A row of an omni wheel carries four free rollers between two halves. This is the half on the visible side. Datum: the plane of the roller axes, where the halves meet, and the wheel's axis.

- Rollers: axes 17.5 out, at 45°, 135°, 225° and 315°. Each is a barrel 13 across and 18.6 long, with a metal sleeve 19.4 long, on a pin 2 across and 24 ± 0.5 long.
- They roll on a 48 mm circle, which nothing else may reach.
- The rear half holds M2 nuts 18 out at 0°, 90°, 180° and 270°, from 1.6 to 3.2 behind the datum.
- A 12.06 spindle presses in. Its flange, 13.7 across, seats 1.5 deep in this half's face, which lies 6.75 forward.
- Load: 20 N on one roller.
- Indoor floors, dust; 12,000 a year.

Splitting the row on the roller axes lets the pins drop into half-round seats, shut in when the halves close. At 12,000 a year I mould the plate in PA6, which takes knocks, in a plain two-plate mould with at least 0.5° of draft in the pockets.

Each pocket is 19.8 wide, giving the sleeve 0.4 of end play, and its floor follows the barrel 0.7 away. About 2.1 mm of pin is held at each end: 10 N on 2 × 2.1 mm is 2.4 MPa. The arms stop at radius 23, 1 mm inside the rolling circle.

M2 x 8 screws go through the arms, their heads seated 4.3 forward so that they reach right through the nuts. That leaves only 0.8 mm between head recess and pocket. The arm roots are cored out to floors of about 2 mm, to avoid sinks. A 13.9 recess takes the spindle's flange.

The part in CadQuery (millimetres):

```python
"""Face plate."""

import math
import cadquery as cq

WHEEL_D = 48
WHEEL_W = 25.1
ROLLERS = 4
ROLLER_D = 13
ROLLER_AT = (WHEEL_D - ROLLER_D) / 2
STAGGER = 180 / ROLLERS
PIN_D, PIN_L, PIN_PLAY = 2, 24, 0.6  # the seat takes the longest pin that ISO 2338 allows
BACK_H = 5.8
FACE_H = WHEEL_W / 2 - BACK_H
ARM_R, ARM_ROUND, ARM_ROOT_H = 23, 5.8, 6.35
FACE_BOSS_R, BOSS_SLOPE = 9.8, 0.3
POCKET_W, POCKET_GAP, POCKET_CORNER, POCKET_EDGE = 19.8, 0.7, 2, 0.4
BORE, RECESS_D, RECESS_H = 12, 13.7, 1.5
RECESS_PLAY = 0.2  # the moulded recess takes the spindle's turned flange
KEY_W, KEY_H = 1.5, 0.55
ARM_SCREW_AT = 18
ARM_HOLE = 2.4
HEAD_HOLE = 4.2
HEAD_SEAT = 4.3
CORED_AT, CORED_W, CORED_CORNER = (8.6, 11.8), 5.6, 1
FACE_CORED = 4.3
DRAFT = 0.5  # least draft; twice that where there is room
HUB_EDGE = 0.3


def polar(radius, angle):
    return radius * math.cos(math.radians(angle)), radius * math.sin(math.radians(angle))


def around(tool, start=0):
    """Copies of a tool turned about the z axis, one for each roller or arm."""
    return cq.Workplane().polarArray(0, start, 360, ROLLERS).eachpoint(lambda loc: tool.val().moved(loc))


def pocket_outline(z):
    """The outline of the roller pocket at that height."""
    floor = WHEEL_D / 2 + POCKET_GAP  # follows the roller's barrel
    grow = z * math.tan(math.radians(DRAFT))
    return (
        cq.Sketch()
        .push([(2 * ROLLER_AT, 0)])
        .circle(floor + grow)
        .reset()
        .rect(2 * floor, POCKET_W + 2 * grow, mode="i")
        .vertices("<X")
        .fillet(POCKET_CORNER + grow)
        .moved(cq.Location(cq.Vector(0, 0, z)))
    )


# The room for the roller on +x, drafted away from the split
pocket = cq.Workplane().placeSketch(pocket_outline(0), pocket_outline(FACE_H)).loft()

# The cored room in the root of the arm on +x
hollow = (
    cq.Workplane()
    .polyline([(CORED_AT[0], -CORED_W / 2), (CORED_AT[1], 0), (CORED_AT[0], CORED_W / 2)])
    .close()
    .offset2D(CORED_CORNER)
    .extrude(FACE_CORED, taper=2 * DRAFT)
    .faces(">Z")
    .edges()
    .fillet(CORED_CORNER / 2)
)

pin = cq.Workplane("XZ", origin=(ROLLER_AT, 0, 0)).circle(PIN_D / 2).extrude((PIN_L + PIN_PLAY) / 2, both=True)

key = (
    cq.Workplane()
    .box(2 * KEY_H, KEY_W, 2 * FACE_H)
    .translate((BORE / 2, 0, 0))
    .rotate((0, 0, 0), (0, 0, 1), STAGGER / 2)
)

middle, crown = [(ARM_R - ARM_ROUND + x, z) for x, z in (polar(ARM_ROUND, 42.5), polar(ARM_ROUND, 85))]
recess_r = (RECESS_D + RECESS_PLAY) / 2
ledge = FACE_H - RECESS_H

plate = (
    cq.Workplane("XZ")
    .moveTo(ARM_R, 0)
    .threePointArc(middle, crown)
    .lineTo(FACE_BOSS_R, ARM_ROOT_H)
    .lineTo(FACE_BOSS_R - BOSS_SLOPE, FACE_H)
    .lineTo(recess_r + HUB_EDGE, FACE_H)
    .lineTo(recess_r, FACE_H - HUB_EDGE)
    .lineTo(recess_r, ledge)
    .lineTo(BORE / 2 + HUB_EDGE, ledge)
    .lineTo(BORE / 2, ledge - HUB_EDGE)  # leads the spindle in, and clears the radius under its flange
    .lineTo(BORE / 2, 0)
    .close()
    .revolve(360, (0, 0, 0), (0, 1, 0))
)

plate = (
    plate.cut(around(pocket, STAGGER))
    .faces("%CONE or %TORUS")
    .edges("not (%LINE or %CIRCLE)")
    .fillet(POCKET_EDGE)  # blends round the pockets
    .cut(around(pin, STAGGER))  # half seats of the roller pins
    .cut(key)  # key groove, left empty by this spindle
    .cut(around(hollow))
)

result = (
    plate.copyWorkplane(cq.Workplane("XY", origin=(0, 0, FACE_H)))
    .polarArray(ARM_SCREW_AT, 0, 360, ROLLERS)
    .cboreHole(ARM_HOLE, HEAD_HOLE, FACE_H - HEAD_SEAT)
)
```
